- Job: the bone of a robot's upper arm, between the arm-twist drive and the elbow drive. Datum: where the upright arm axis crosses the elbow axis.
- Twist drive, carried here: 72 mm body hanging from a seat 124 above the datum down to 69; 58 mm nose upward; eight M3 on a 66 mm circle. The shoulder part turns 133 above.
- Elbow drive, whose output bolts on here: face 35 outboard; pilot 36 × 1.5 mm; four M4 and three 4 mm dowels on a 22 mm circle. Near the elbow, the forearm swings inboard of this face; from 47 beyond the elbow axis it is up to 88 across and reaches 44 outboard. It folds 115 degrees forward and 15 back.
- The elbow's lead comes out of that drive's centre and goes up. It needs a tie.
- Covers: one 2.9 mm tapping screw into the outer cover, 52 above the datum; two M3 at 38 inboard, 128 up, 9 either side of the middle. The outer cover's inside is 45 outboard.
- Load: 7.5 kg held 410 beyond the elbow, in any direction; the elbow and twist drives peak at 119 N m each.
- 200 a year, for left and right arms.

Beside the elbow, only the outboard side is free of the swinging forearm, so the frame is an upside-down L: an 8 mm plate over the twist drive and an 8 mm side plate, 42 mm wide, down to the elbow.

The side plate is weakest across its thickness, where the cable slot and tie hole pass. With the load held out sideways, 73.6 N × 438 mm over a section modulus of about 295 mm³ gives some 110 MPa. 7075-T6 carries that with a wide margin. The twist drive's peak is harder on it: with the elbow bent, 119 N m twists the plate. Taken as plain twist by two whole 17.5 × 8 mm strips beside the slot, that is some 210 MPa of shear. But the tie hole and its bed leave only about 11 × 7.4 mm of one strip. There the other takes some 83 of the 119 N m, which is about 295 MPa, where 7075-T6 yields near 290. So the part as drawn falls short. From the elbow up to the channel, the side plate must grow from 42 to 48 mm wide, with the edges toward the cover bevelled 3 mm to clear it. That brings the shear at the tie hole down to about 240 MPa. Higher up, the plate widens to a 56 mm channel whose flanges pass either side of the twist drive. A 73 mm undercut clears the drive and leaves 6.5 mm of web.

Elbow screw heads are sunk 3 mm, since the cover is close. The shape is symmetrical front to back except for the tie, and the same piece is turned round for the other arm. It is milled from a block in three set-ups.

The model, in CadQuery:

```python
"""Upper arm frame, as on the left arm: x runs outboard and z up, and the brief's datum is at z = 1150."""

import math
import cadquery as cq

ARM_TWIST_Z = 1283
ELBOW_Z = 1150
CLEAR = {3: 3.4, 4: 4.5}
COUNTERBORE = {3: 6.2, 4: 7.8}


def polar(r, angle, u=0, v=0):
    return u + r * math.cos(math.radians(angle)), v + r * math.sin(math.radians(angle))


PILOT = 1.5
OUTER, NOSE, FLANGE, WAY = 72, 58, 36, 7
COLLAR = OUTER / 2 + 1.5  # the least radius of a link round it
MOUNT_HOLES = [polar(66 / 2, quarter + a) for quarter in range(0, 360, 90) for a in (30, 60)]
OUTPUT_HOLES = [polar(22 / 2, s * a) for s in (1, -1) for a in (60, 140)]
DOWEL_HOLES = [polar(22 / 2, a) for a in (100, 180, 260)]
DOWEL = 4
TIE_HOLE = 3.5

ELBOW_FACE = 35
TIE_AT = (28, -8)
ARM_COVER_SCREWS, ARM_SHELL_SCREWS, ARM_UNDERCUT = [(0, 1202)], [(9, ARM_TWIST_Z - 5), (-9, ARM_TWIST_Z - 5)], (OUTER + 1, 66)

face, top = ELBOW_FACE, ARM_TWIST_Z - 1

# The top plate: a ring round the twist drive, with hollows of radius 12 toward the web and a tail inboard
neck = math.degrees(math.atan2(40, face - 5) + math.acos((COLLAR + 12) / math.hypot(face - 5, 40)))
tail = math.degrees(math.atan2(13, -38) - math.acos(COLLAR / math.hypot(38, 13)))
hollow = (neck + 180 + 270) / 2
plate = (
    cq.Workplane("XY", origin=(0, 0, top - 8))
    .moveTo(-38, -13)
    .lineTo(*polar(COLLAR, -tail))
    .threePointArc(polar(COLLAR, -(neck + tail) / 2), polar(COLLAR, -neck))
    .lineTo(*polar(12, -neck - 180, face - 5, -40))
    .threePointArc(polar(12, -hollow, face - 5, -40), (face - 5, -28))
    .lineTo(face + 5, -28)
    .lineTo(face + 5, 28)
    .lineTo(face - 5, 28)
    .threePointArc(polar(12, hollow, face - 5, 40), polar(12, neck + 180, face - 5, 40))
    .lineTo(*polar(COLLAR, neck))
    .threePointArc(polar(COLLAR, (neck + tail) / 2), polar(COLLAR, tail))
    .lineTo(-38, 13)
    .close()
    .extrude(8)
)

web = (
    cq.Workplane("YZ", origin=(face, 0, 0))
    .moveTo(-21, top)
    .lineTo(-21, ELBOW_Z)
    .threePointArc((0, ELBOW_Z - 21), (21, ELBOW_Z))
    .lineTo(21, top)
    .close()
    .extrude(8)
)

# a channel, whose flanges pass the twist drive
channel = (
    cq.Workplane("YZ", origin=(face - 6, 0, 0))
    .polyline([(21, 1192), (28, 1206), (28, top), (-28, top), (-28, 1206), (-21, 1192)])
    .close()
    .extrude(11)
)
channel_pocket = (
    cq.Workplane("YZ", origin=(face - 6, 0, (1170 + top - 8) / 2))
    .rect(38, top - 8 - 1170)
    .extrude(6)
    .edges("|X")
    .fillet(11)
)

part = plate.union(web).union(channel).cut(channel_pocket)
part = part.cut(
    cq.Workplane("XY", origin=(0, 0, top - 8 - ARM_UNDERCUT[1])).circle(ARM_UNDERCUT[0] / 2).extrude(ARM_UNDERCUT[1])
)

# The twist drive's seat: the bore for its nose, and its screws
part = part.cut(cq.Workplane("XY", origin=(0, 0, top - 8)).circle(NOSE / 2).extrude(8))
part = (
    part.copyWorkplane(cq.Workplane("XY", origin=(0, 0, top)))
    .pushPoints(MOUNT_HOLES)
    .cboreHole(CLEAR[3], COUNTERBORE[3], 3.2, 8)
)

# The elbow drive's seat: pilot, screws, dowels, and the cable's way out
elbow = cq.Workplane(cq.Plane(origin=(face, 0, ELBOW_Z), xDir=(0, 0, 1), normal=(1, 0, 0)))
part = part.cut(elbow.circle(FLANGE / 2).extrude(PILOT))
part = (
    part.copyWorkplane(elbow.workplane(offset=8))
    .pushPoints(OUTPUT_HOLES)
    .cboreHole(CLEAR[4], COUNTERBORE[4], 3, 8)
)
part = part.cut(elbow.pushPoints(DOWEL_HOLES).circle((DOWEL + 0.02) / 2).extrude(8))
part = part.cut(elbow.moveTo(20, 0).slot2D(40 + WAY, WAY).extrude(8))

# Beside the way, a hole takes a cable tie, which lies sunk toward the drive
part = part.cut(elbow.moveTo(*TIE_AT).circle(TIE_HOLE / 2).extrude(8))
part = part.cut(elbow.moveTo(TIE_AT[0], TIE_AT[1] / 2).slot2D(8 + 6.6, 6.6, 90).extrude(PILOT))
part = part.cut(elbow.moveTo(*TIE_AT).circle(12 / 2).extrude(PILOT))  # the tie's bed is counterbored here

part = (
    part.copyWorkplane(cq.Workplane("YZ", origin=(face + 8, 0, 0)))
    .pushPoints(ARM_COVER_SCREWS)
    .cboreHole(CLEAR[3], 9, 6, 8)  # takes the cover's boss
)
part = part.cut(cq.Workplane("YZ", origin=(-38, 0, 0)).pushPoints(ARM_SHELL_SCREWS).circle(3 / 2).extrude(8))

result = part
```
